A 60 N tug on the mains cord of a kitchen grinder must not reach the terminals inside its base. The cord, round and 6.5 mm across, crosses a cast rib 2.5 mm wide, midway between two bosses 6.5 mm across that stand 17 mm apart with their faces level with the rib; both are tapped M3, 8 mm deep, and there is 23 mm of free height above them, screw heads included. Design the part that holds the cord against the rib without cutting its sheath or depending on how hard the fitter tightens the screws, for 20,000 grinders a year with one in each.

The grip has to come from fixed sizes, not from screw torque. So the clamp is a bar on two legs, and the legs stand on the bosses. They are 5 mm long, which squeezes the 6.5 mm cord by 1.5 mm and no further, however tight the screws are.

The bar is 25 x 8 x 3 mm with rounded ends. About 10 mm is free between the legs, so the flattened cord has room to spread. Holes of 3.4 mm run down through bar and legs for the M3 screws.

I injection mould it in flame-retardant PA6, which insulates and is kinder to the sheath than a metal strap. The legs taper from 7 mm at the bar to 6.6 mm at their tips, so they draw from the mould, and small fillets ease the inside corners. Whether the squeeze holds 60 N has to be tested on the chosen cord.

CAD program (FreeCAD, mm):

```python
"""Cord clamp. A bar on two legs; the cord is squeezed between the bar and the base's rib."""

import math

import FreeCAD as App
import Part
from FreeCAD import Vector

M3_CLEAR = 3.4
CORD_GRIP = 5
CLAMP_PITCH = 17
CLAMP_W = 8
CLAMP_T = 3
LEG_R = 3.5

x = CLAMP_PITCH / 2
top = CORD_GRIP + CLAMP_T

legs = [Part.makeCone(3.3, LEG_R, CORD_GRIP, Vector(px, 0, 0)) for px in (-x, x)]

# Bar with 1 degree of draft: a straight middle and two half-round ends
r_bottom = CLAMP_W / 2
r_top = r_bottom - CLAMP_T * math.tan(math.radians(1))

section = Part.makePolygon([
    Vector(-x, -r_bottom, CORD_GRIP),
    Vector(-x, r_bottom, CORD_GRIP),
    Vector(-x, r_top, top),
    Vector(-x, -r_top, top),
    Vector(-x, -r_bottom, CORD_GRIP),
])
middle = Part.Face(Part.Wire(section.Edges)).extrude(Vector(CLAMP_PITCH, 0, 0))

ends = []
for px, angle in ((-x, 90), (x, -90)):
    end = Part.makeCone(r_bottom, r_top, CLAMP_T, Vector(0, 0, 0), Vector(0, 0, 1), 180)
    end.rotate(Vector(0, 0, 0), Vector(0, 0, 1), angle)
    end.translate(Vector(px, 0, CORD_GRIP))
    ends.append(end)

bar = middle.multiFuse(ends).removeSplitter()
clamp = bar.multiFuse(legs)

# Sharp inside corners
corners = [
    e for e in clamp.Edges
    if isinstance(e.Curve, Part.Circle) and abs(e.Curve.Radius - LEG_R) < 0.001
]
clamp = clamp.makeFillet(0.4, corners)

for px in (-x, x):
    clamp = clamp.cut(Part.makeCylinder(M3_CLEAR / 2, top, Vector(px, 0, 0)))

result = clamp
Part.show(result)
```
